The spray gun of a painting robot hangs beside the wrist, so that the hoses leaving the wrist's centre can reach it. Please design its mount.

Datum is the wrist's axis and the rear face of the tool plate; heights run back along the wrist. The plate has two M6 threads, 68 mm from the axis and 18 mm to each side. The gun's holder takes four M6 screws, 18 mm to each side, at heights of 30 and 60 mm, on a flat face 84 mm from the axis that looks outward.

The wrist's flange fills a radius of 58 mm up to a height of 11 mm, and the housing behind it 62 mm from a height of 68 mm. Gun and valves weigh up to 15 kg and act at 45 mm height; allow 3 g when the arm brakes. Paint and solvent reach the part. Order quantity is 300 a year.

The bracket is one piece of 3 mm sheet, laser cut and folded, which needs no tool of its own. Its web is the gun's face, 76 mm high and 88 mm wide over the folds. A foot folds in under it onto the tool plate. The foot is 24 mm deep and ends 60 mm from the axis, 2 mm clear of the flange.

At 3 g the gun pushes with 440 N at 45 mm, which is 20 N·m at the foot's fold. The foot is 72 mm wide, less two 6.6 mm screw holes, so a push square to the web gives 20,000 / (58.8 x 3² / 6) = 227 MPa. S355 carries that with margin.

The arm also brakes along the wrist. The 440 N then bend the foot at its screws, with a lever of 16 mm to the web's face plus the distance from there out to the centre of mass of gun and valves. Up to 29 mm outside the face this stays within the same 20 N·m; at 55 mm it is 31 N·m, and the foot yields at 355 MPa. So the centre of mass must lie no more than 29 mm outside the face. A gun that hangs further out needs 4 mm sheet, which keeps to the same stress up to 64 mm.

Two cheeks fold back along the web's sides and stiffen it. They start 10 mm above the plate, so their folds do not run into the foot's. They taper from 27 to 14 mm toward the top, away from the housing. Each has two further 6.6 mm holes. The bracket is painted, except on the foot's underside and on the web's outer face under the gun's holder. These stay bare, as must the faces they meet, so that the gun's charge drains to the wrist; a spark could light the solvent's vapour.

The model, in CadQuery:

```python
"""Tool bracket. Stands on z = 0; its web's outer face is x = 0, and foot and cheeks fold toward +x."""

import cadquery as cq

CLEAR = {3: 3.4, 4: 4.5, 5: 5.5, 6: 6.6, 8: 9, 10: 11, 12: 13.5, 16: 17.5}  # ISO 273

BRACKET_T = 3
BRACKET_BEND = 3
BRACKET_SPOTS = [(68, -18), (68, 18)]
BRACKET_X, BRACKET_W, BRACKET_H, BRACKET_FOOT, BRACKET_FOOT_W = 84, 88, 76, 24, 72
CHEEK = [(0, 10), (27, 10), (27, 36), (14, BRACKET_H), (0, BRACKET_H)]  # back from the web's outer face, and up
CHEEK_SPOTS, WEB_SPOTS = [(17, 21), (16, 44)], [(-18, 30), (-18, 60), (18, 30), (18, 60)]

outer, half = BRACKET_BEND + BRACKET_T, BRACKET_W / 2

inside = (
    cq.Workplane("XY")
    .box(80, BRACKET_W - 2 * BRACKET_T, BRACKET_H, centered=(False, True, False))
    .edges("|Z and <X")
    .fillet(BRACKET_BEND)
    .translate((BRACKET_T, 0, 0))
)

foot = (
    cq.Workplane("XZ")
    .polyline([
        (0, 0),
        (BRACKET_FOOT, 0),
        (BRACKET_FOOT, BRACKET_T),
        (BRACKET_T, BRACKET_T),
        (BRACKET_T, CHEEK[0][1]),
        (0, CHEEK[0][1]),
    ])
    .close()
    .extrude(BRACKET_FOOT_W / 2, both=True)
    .edges("|Y and <X and <Z")
    .fillet(outer)
    .edges(cq.selectors.NearestToPointSelector((BRACKET_T, 0, BRACKET_T)))
    .fillet(BRACKET_BEND)
)

foot_holes = (
    cq.Workplane("XY")
    .pushPoints([(BRACKET_X - x, y) for x, y in BRACKET_SPOTS])
    .circle(CLEAR[6] / 2)
    .extrude(BRACKET_T)
)
cheek_holes = cq.Workplane("XZ").pushPoints(CHEEK_SPOTS).circle(CLEAR[6] / 2).extrude(half, both=True)
web_holes = cq.Workplane("YZ").pushPoints(WEB_SPOTS).circle(CLEAR[6] / 2).extrude(BRACKET_T)

result = (
    cq.Workplane("XZ")
    .polyline(CHEEK)
    .close()
    .extrude(half, both=True)
    .edges("|Z and <X")
    .fillet(outer)
    .cut(inside)
    .union(foot)
    .cut(foot_holes)
    .cut(cheek_holes)
    .cut(web_holes)
)
```
